A toothed belt drives a carriage, and this piece keeps its teeth pressed into a grooved holder. The belt is HTD 3M, 15 mm wide, standing on edge from 8 to 23 mm below the carriage. The holder takes nine teeth and is 30 mm long.

The only place for screws is above the belt: the holder has two M3 threads 9 mm apart, 4 mm below the carriage. There the holder's face lies 2.4 mm behind the belt's back.

The belt pulls up to 125 N along its length, with 35 N of standing tension. A guide block leaves 7.65 mm of room outside the belt's back, and the bed lies 27 mm below the carriage. It works indoors, behind a splash cover. We need 200 a year.

The screws sit beside the belt's edge, so a flat plate would tilt and grip only that edge. I make the clamp a lever. A heel above the screws stands 2.4 mm proud and rests on the holder's face, and the plate's long end presses on the belt.

The heel's middle is 3 mm from the screws and 14.5 mm from the belt's middle, so about a fifth of the screw force arrives there. That is enough, because the nine teeth carry the pull and the clamp only stops them climbing out.

It is milled from 6061 with the heel up, then turned over. The plate is 3 mm thick, which leaves 4.65 mm for the screw heads beside the guide block. It is 30 mm long, like the holder, and ends 25 mm below the carriage, 2 mm clear of the bed. Two 3.4 mm holes take the screws.

The part in OpenSCAD (millimetres):

```openscad
// X belt clamp. Rocks on its heel and presses the belt's back into the jaw.
//
// z = 0 is the carriage's underside; y = 0 is midway between the belt's two runs, 10.35 behind the back of the clamped one.

$fn = 96;
eps = 0.01;

CLEAR_3 = 3.4;

HTD3 = [3, 15, 0.8, 0.38, 1.15, 1.9, 1];
TEETH = 20;
X_PULLEY_R = TEETH * HTD3[0] / (2 * PI);
X_JAW_L = 30;
X_JAW_H = 25;
X_CLAMP_HOLES = 9;
X_CLAMP_Z = -4;
X_CLAMP_T = 3;

X_BELT_BACK = -X_PULLEY_R - HTD3[2];
X_BELT_LAND = -X_PULLEY_R + HTD3[3];

function row(count, pitch, middle = 0) =
    [for (i = [0 : count - 1]) middle + (i - (count - 1) / 2) * pitch];

function span(size, middle = 0) = [middle - size / 2, middle + size / 2];

module block(xs, ys, zs) {
    translate([xs[0], ys[0], zs[0]])
        cube([xs[1] - xs[0], ys[1] - ys[0], zs[1] - zs[0]]);
}

difference() {
    union() {
        block(span(X_JAW_L), [X_BELT_BACK - X_CLAMP_T, X_BELT_BACK], [-X_JAW_H, -0.3]);
        block(span(X_JAW_L), [X_BELT_BACK - X_CLAMP_T, X_BELT_LAND + HTD3[4] + 0.1], [-1.8, -0.3]);
    }
    for (x = row(2, X_CLAMP_HOLES))
        translate([x, X_BELT_BACK + eps, X_CLAMP_Z])
            rotate([90, 0, 0])
                cylinder(d = CLEAR_3, h = X_CLAMP_T + 2 * eps);
}
```
